Cross frame in the pod of an unmanned aircraft, between fuel tank and camera bay. 40 a year. Places are (y from the centreline, z up from the pod's lowest outside point), in mm.

1. It is bonded into a shell that is about 176 wide and 242 high inside.
2. Two 12 mm square wing rails pass at (±24, 223.5), rising 3 degrees forwards. Each pulls up with 640 N when the parachute opens.
3. A camera lift of 1.6 kg hangs on four M3 screws at (±42, 26) and (±42, 212), under 10 g.
4. A circuit board is screwed on with M3 at (±32, 73) and (±32, 169).
5. Fuel hoses, 5 mm thick, pass at (-47, 90), (-50, 151) and (-50, 173), and are pushed onto the tank's fittings through the frame. The fittings end 5 mm behind it, in openings of the tank that are 20 across at the first place and 10 at the others.
6. Cable bundles of up to 14 mm pass at (±76, 80) and (±59, 197).
7. A 4 mm floor meets its rear face at z 57 to 61, and needs a positive hold.

The rails set the thickness. In 6 mm plywood each bears with 640 / (12 × 6) = 8.9 MPa. About 12 mm of wood stays above each hole, so the shear there is 640 / (2 × 12 × 6) = 4.4 MPa. The holes are 12.2 wide and 12.6 high, because a bar at 3 degrees needs 12.3 to pass 6 mm of wood.

Plywood glues well to the shell, and a laser cuts the outline and every hole in one pass; varnish seals it. Two mortises, 20.3 × 4.3 mm, take tenons of the floor, so that joint doesn't rest on glue alone. The lift's screws pass through 3.4 mm holes. The board's screws go into brass inserts in 4 mm holes, as wood would not hold an M3 thread. The holes for the hoses are 5 mm wider than the tank's openings behind them, which leaves room to push the hoses on and draw them off, and the cables get 16 mm holes. A window of 44 × 130 mm in the middle saves some 23 g.

The model, in build123d:

```python
"""Front frame, lying on its rear face: x is the brief's y, positive to the left, y is the brief's z plus 125, and z runs forwards through the wood.
Heights in the program are likewise 125 mm more than the brief's; only RAIL_Z is measured from WING_NOSE, square to the wing's chord."""

from bisect import bisect
from math import cos, pi, sin
from build123d import *

GLUE = 0.15
CLEAR = {2: 2.4, 2.2: 2.5, 2.5: 2.9, 2.9: 3.2, 3: 3.4, 4: 4.5, 5: 5.5, 6: 6.6}  # clearance holes
INSERT_D = 4
HULL_ROWS = [
    (0, 272, 308, 18, 290, 2, 2, 0), (234, 257, 329, 36, 293, 2, 2, 0), (442, 241, 339, 49, 290, 2, 2, 0), (591, 227, 345, 59, 286, 2, 2, 0),
    (740, 209, 351, 71, 280, 2, 2, 0), (787, 203, 353, 75, 278, 2, 2, 0), (829, 196, 355, 79, 275, 2, 2, 0), (859, 187, 356, 82, 271, 2.1, 2.1, 0),
    (888, 175, 357, 84, 266, 2.2, 2.2, 0), (918, 162, 358, 86, 260, 2.3, 2.3, 0), (948, 151, 359, 87, 255, 2.4, 2.4, 1), (978, 142, 360, 88, 251, 2.5, 2.6, 3),
    (1037, 132, 361, 89, 246, 2.7, 3, 5), (1097, 127, 362, 90, 244, 2.9, 3.3, 6), (1140, 125, 362, 90, 244, 3, 3.5, 7), (1190, 125, 363, 90, 244, 3.7, 3.5, 7),
    (1250, 125, 370, 90, 244, 3.7, 3.5, 7), (1400, 125, 374, 90, 244, 3.7, 3.5, 7), (1525, 125, 378, 90, 244, 3.7, 3.5, 7), (1575, 125, 369, 90, 244, 3.3, 3.5, 7),
    (1625, 125, 363, 90, 244, 3, 3.5, 7), (1805, 125, 363, 90, 244, 3, 3.5, 7), (1850, 126, 363, 89, 245, 3, 3.4, 6), (1900, 130, 363, 86, 248, 2.9, 3.2, 4),
    (1960, 138, 360, 79, 258, 2.6, 3, 0), (1990, 144, 357, 72, 268, 2.4, 3, 0), (2020, 156, 351, 63, 279, 2.2, 3, 0), (2040, 172, 346, 56, 286, 2.1, 3, 0),
    (2075, 205, 337, 45, 294, 2, 3, 0)]
LEDGE_Z, SECTION_STEPS = (234, 270), 22
HULL_DRAFT = 0.03  # back and belly fall away from the seam by this much for each unit of fullness
POD_WALL = 2
FIREWALL_X, FRONT_FRAME_X, REAR_FRAME_X, BAY_FRAME_X = 1786, 1560, 1211, 940
FRAME_T = 6
LIGHT_FRAME_T = 4
TANK_FLOOR_Z = 182
LOOM_D = 16
LOW_WAY = (76, 205)
HIGH_WAY = (59, 322)
RAIL = 12
RAIL_Y = 24
RAIL_Z = -30
FLOOR_TENON = (52, 72)
TANK_PORTS = [(-47, 215), (-50, 276), (-50, 298)]
TANK_PORT_D = (20, 10, 10)
TRAY_Z = 254
TRAY_PILLAR_L = 30
BOARD_Z = (221, 287)
BOARD_LIFT = 3
MAIN_BOARD = (80, 60)
PAYLOAD_BOARD = (72, 104)
PAYLOAD_BOARD_Z = 246
BOARD_EDGE = 4
WING_NOSE = (1552, 0, 384)
INCIDENCE = 3
LIFT_TRAVEL = 140
LIFT_PLATE_T = 10
LIFT_FOOT_Z = 146
GUIDE_Y = 42
STOP_T = 3
CARRIAGE_PLATE_T = 4
CARRIAGE_H = 26
CARRIAGE_Z = LIFT_FOOT_Z + LIFT_PLATE_T + STOP_T + CARRIAGE_PLATE_T
LIFT_HEAD_Z = CARRIAGE_Z + CARRIAGE_H + LIFT_TRAVEL + STOP_T
DAMPER_L = 12
CUT = Mode.SUBTRACT
ADD = Mode.ADD
HERE = Location()
ALONG_X = Location(Plane.YZ)
DOWN = Rot(180, 0, 0)
SIDES = (-1, 1)


def block(x, y, z, mode=ADD, at=HERE, r=0):
    """A box between pairs of limits; r rounds its upright corners."""
    (x0, x1), (y0, y1), (z0, z1) = sorted(x), sorted(y), sorted(z)
    box = Solid.make_box(x1 - x0, y1 - y0, z1 - z0, Plane((x0, y0, z0)))
    add(at * (box.fillet(r, box.edges().filter_by(Axis.Z)) if r else box), mode=mode)


def rod(d, z, mode=ADD, at=HERE, spots=((0, 0),)):
    """Round bosses or holes along z between two heights."""
    add([at * Solid.make_cylinder(d / 2, abs(z[1] - z[0]), Plane((x, y, min(z)))) for x, y in spots], mode=mode)


def outline(corners):
    """A flat face from (x, y) or (x, y, corner radius)."""
    face = Face(Wire.make_polygon([c[:2] for c in corners]))
    for x, y, r in (c for c in corners if len(c) > 2):
        face = face.fillet_2d(r, [face.vertices().sort_by_distance((x, y, 0))[0]])
    return face


def prism(face, z, mode=ADD, at=HERE):
    """A flat face, or its corners, extruded between two heights."""
    face = face if isinstance(face, Face) else outline(face)
    add(at * Solid.extrude(Pos(0, 0, min(z)) * face, (0, 0, abs(z[1] - z[0]))), mode=mode)


def corners_of(x, y):
    return [(a, b) for a in x for b in y]


def symmetric(corners):
    return corners + [(-x, *rest) for x, *rest in corners[::-1]]


def both(v):
    return (-v, v)


def curve(points, ends=None):
    """A spline with even parameters, so that lofts through such curves stay light."""
    return Edge.make_spline(points, ends, parameters=list(range(len(points))), scale=False)


def point(at, x=0, y=0, z=0):
    return (at * Pos(x, y, z)).position


def way(at, x=0, y=0, z=1):
    return point(at, x, y, z) - at.position


def spread(at, spots, z=0, turn=HERE):
    return [at * Pos(x, y, z) * turn for x, y in spots]


def row_at(rows, x):
    """The row of a table at x, on a curve that passes through all rows and never overshoots."""
    k = min(max(bisect([r[0] for r in rows], x) - 1, 0), len(rows) - 2)
    rate = lambda i: [(v - u) / (rows[i + 1][0] - rows[i][0]) for u, v in zip(rows[i], rows[i + 1])]
    slope = lambda i: [2 * p * q / (p + q) if p * q > 0 else 0 for p, q in zip(rate(max(i - 1, 0)), rate(min(i, len(rows) - 2)))]
    h = rows[k + 1][0] - rows[k][0]
    t = (x - rows[k][0]) / h
    return [(1 + 2 * t) * (1 - t) ** 2 * a + t * (1 - t) ** 2 * h * p + t * t * (3 - 2 * t) * b + t * t * (t - 1) * h * q
            for a, b, p, q in zip(rows[k], rows[k + 1], slope(k), slope(k + 1))]


def skin_point(x, turn):
    """The left skin at station x; turn runs from 0 at the back to 1 at the belly."""
    _, low, high, half, mid, n_top, n_low, ledge = row_at(HULL_ROWS, x)
    s, c = sin(pi * turn), cos(pi * turn)
    height, n = (high - mid, n_top) if c > 0 else (mid - low, n_low)
    r = (abs(s) ** n + abs(c) ** n) ** (-1 / n)
    z = mid + (height - HULL_DRAFT * (n - 2) * half * r * s) * r * c
    f = min(max((z - LEDGE_Z[0]) / (LEDGE_Z[1] - LEDGE_Z[0]), 0), 1)
    return Vector(x, (half - ledge * f * f * (3 - 2 * f)) * r * s, z)


def skin_normal(x, turn):
    return (skin_point(x + 4, turn) - skin_point(x - 4, turn)).cross(skin_point(x, turn + 0.005) - skin_point(x, turn - 0.005)).normalized()


def inner_point(x, turn, inset):
    n = skin_normal(x, turn)
    return skin_point(x, turn) - Vector(0, n.Y, n.Z) * (inset / (1 - n.X ** 2))


def skin_edge(x, inset, side):
    """Half of the section at x, from the back to the belly."""
    spots = [inner_point(x, k / SECTION_STEPS, inset) for k in range(SECTION_STEPS + 1)]
    spots = [Vector(x, side * p.Y if 0 < k < SECTION_STEPS else 0, p.Z) for k, p in enumerate(spots)]
    top, low = skin_normal(x, 0), skin_normal(x, 1)
    return curve(spots, [Vector(0, side * top.Z, -top.Y) * (spots[1] - spots[0]).length, Vector(0, side * low.Z, -low.Y) * (spots[-1] - spots[-2]).length])


def skin_wire(x, inset, side=0):
    """The section at x: whole, or one side closed by a line."""
    edge = skin_edge(x, inset, side or 1)
    return Wire([edge, Edge.make_line(edge @ 1, edge @ 0) if side else skin_edge(x, inset, -1)])


def cross_section(x, thickness, inset=POD_WALL + GLUE):
    """The outline of a frame, as a face in (y, z)."""
    faces = [Face(ALONG_X.inverse() * Pos(-at, 0, 0) * skin_wire(at, inset)) for at in (x, x + thickness)]
    return min(faces, key=lambda f: f.area)


def across(x):
    """A plate that stands across the fuselage, its back face at x."""
    return Pos(x, 0, 0) * ALONG_X


def board_screws(size):
    return corners_of(both(size[0] / 2 - BOARD_EDGE), both(size[1] / 2 - BOARD_EDGE))


def seen_from(at, places):
    """Where the axes of some places pierce the x-y plane of at."""
    local = [at.inverse() * p for p in places]
    return [tuple(p.position - way(p) * (p.position.Z / way(p).Z))[:2] for p in local]


FIREWALL, FRONT_FRAME, REAR_FRAME, BAY_FRAME = (across(x) for x in (FIREWALL_X, FRONT_FRAME_X, REAR_FRAME_X, BAY_FRAME_X))
TRAY = REAR_FRAME * Pos(0, TRAY_Z, FRAME_T + TRAY_PILLAR_L + DAMPER_L)  # a tray on another frame; its two boards only fill the first places in BOARDS
BOARDS = [*(TRAY * Pos(0, z - TRAY_Z, -BOARD_LIFT) * DOWN for z in BOARD_Z), FRONT_FRAME * Pos(0, PAYLOAD_BOARD_Z, FRAME_T + BOARD_LIFT)]
BOARD_HOLES = [at for board, size in zip(BOARDS, (MAIN_BOARD, MAIN_BOARD, PAYLOAD_BOARD)) for at in spread(board, board_screws(size))]
WING = Location(WING_NOSE, (0, -INCIDENCE, 0))
RAILS = spread(WING, [(0, y) for y in both(RAIL_Y)], RAIL_Z)
PLATFORM_Z = (LIFT_FOOT_Z + LIFT_PLATE_T / 2, LIFT_HEAD_Z + LIFT_PLATE_T / 2)


def rail_holes(x):
    """Cuts the ways of the wing rails through the frame at x."""
    for at in RAILS:
        y, z = seen_from(across(x + FRAME_T / 2), [at * Pos(0, 0, -RAIL / 2) * ALONG_X])[0]
        block((y - RAIL / 2 - 0.1, y + RAIL / 2 + 0.1), (z - RAIL / 2 - 0.3, z + RAIL / 2 + 0.3), (0, FRAME_T), CUT)


with BuildPart() as wall:
    prism(cross_section(FRONT_FRAME_X, FRAME_T), (0, FRAME_T))
    rail_holes(FRONT_FRAME_X)
    block(both(22), (PAYLOAD_BOARD_Z - 55, PAYLOAD_BOARD_Z + 75), (0, FRAME_T), CUT, r=12)
    for spot, d in zip(TANK_PORTS, TANK_PORT_D):
        rod(d + 5, (0, FRAME_T), CUT, spots=[spot])
    rod(LOOM_D, (0, FRAME_T), CUT, spots=symmetric([LOW_WAY, HIGH_WAY]))
    for s in SIDES:  # mortises of the tank floor
        block((s * (FLOOR_TENON[0] - GLUE), s * (FLOOR_TENON[1] + GLUE)), (TANK_FLOOR_Z - GLUE, TANK_FLOOR_Z + LIGHT_FRAME_T + GLUE), (0, FRAME_T), CUT)
    rod(CLEAR[3], (0, FRAME_T), CUT, spots=corners_of(both(GUIDE_Y), PLATFORM_Z))
    rod(INSERT_D, (0, FRAME_T), CUT, spots=seen_from(FRONT_FRAME, BOARD_HOLES[8:]))

result = wall.part
```
